Two of these cheeks, 21 mm apart on a common hub, form a rocker that turns the pull and push of an insulating rod into the stroke of a circuit breaker's contact. From the pivot's axis, the hub offers each cheek an 18 mm seat against a 22 mm shoulder; the rod's 10 mm pin lies 72 mm above, and 36 mm below runs the centre line of a spool, whose groove is 20.1 mm wide between rims 36 mm across. The rocker swings 9.6° to each side of upright and moves the spool 12 mm; the closed contact's 1,690 N puts 845 N on each cheek at the spool and about half of that at the pin. The cheeks work in dry SF6 for 10,000 operations, and 9,000 are needed a year.

A flat lever with a 2:1 ratio can be cut by laser from 6.35 mm plate, and S355 welds readily to the hub. The 10 mm pin hole is reamed after welding, so that heat cannot pull the two cheeks' holes out of line.

The lower end is a 20 mm disc. It fits the 20.1 mm groove at every angle, so the spool has hardly any lost motion. But 0.1 mm of play for two discs is less than laser and weld can hold: the blanks keep 0.5 mm extra on the discs' edges, and after welding both discs are milled to 20 mm in one clamping. The arm above it narrows from 18 to 10 mm: with the full width of the disc it would strike the spool's rims when tilted by 9.6°.

The short arm is the most heavily loaded part. Where it leaves the 30 mm eye it is 15 mm deep, and the stress is 845 N × 23 mm / 241 mm³ = 81 MPa, well below the steel's yield of 355. The long arm tapers from 30 to 22 mm, which leaves 6 mm of metal round the pin.

The model, in OpenSCAD:

```openscad
// Rocker plate. The pivot's axis is the origin, and +x points up to the rod's pin.

$fn = 96;
eps = 0.01;

PL6 = 6.35;
TOE_D = 20;
ROCKER_SHORT = 36;
ROCKER_LONG = 72;
PIN_D = 10;

// Two circles and their tangents.
module arm(p, r1, q, r2) {
    hull() {
        translate(p) circle(r1);
        translate(q) circle(r2);
    }
}

linear_extrude(PL6)
    difference() {
        union() {
            arm([0, 0], 15, [ROCKER_LONG, 0], 11);
            arm([0, 0], 9, [-ROCKER_SHORT, 0], 5);
            translate([-ROCKER_SHORT, 0]) circle(d = TOE_D);
        }
        circle(d = 18.2);
        translate([ROCKER_LONG, 0]) circle(d = PIN_D);
    }
```
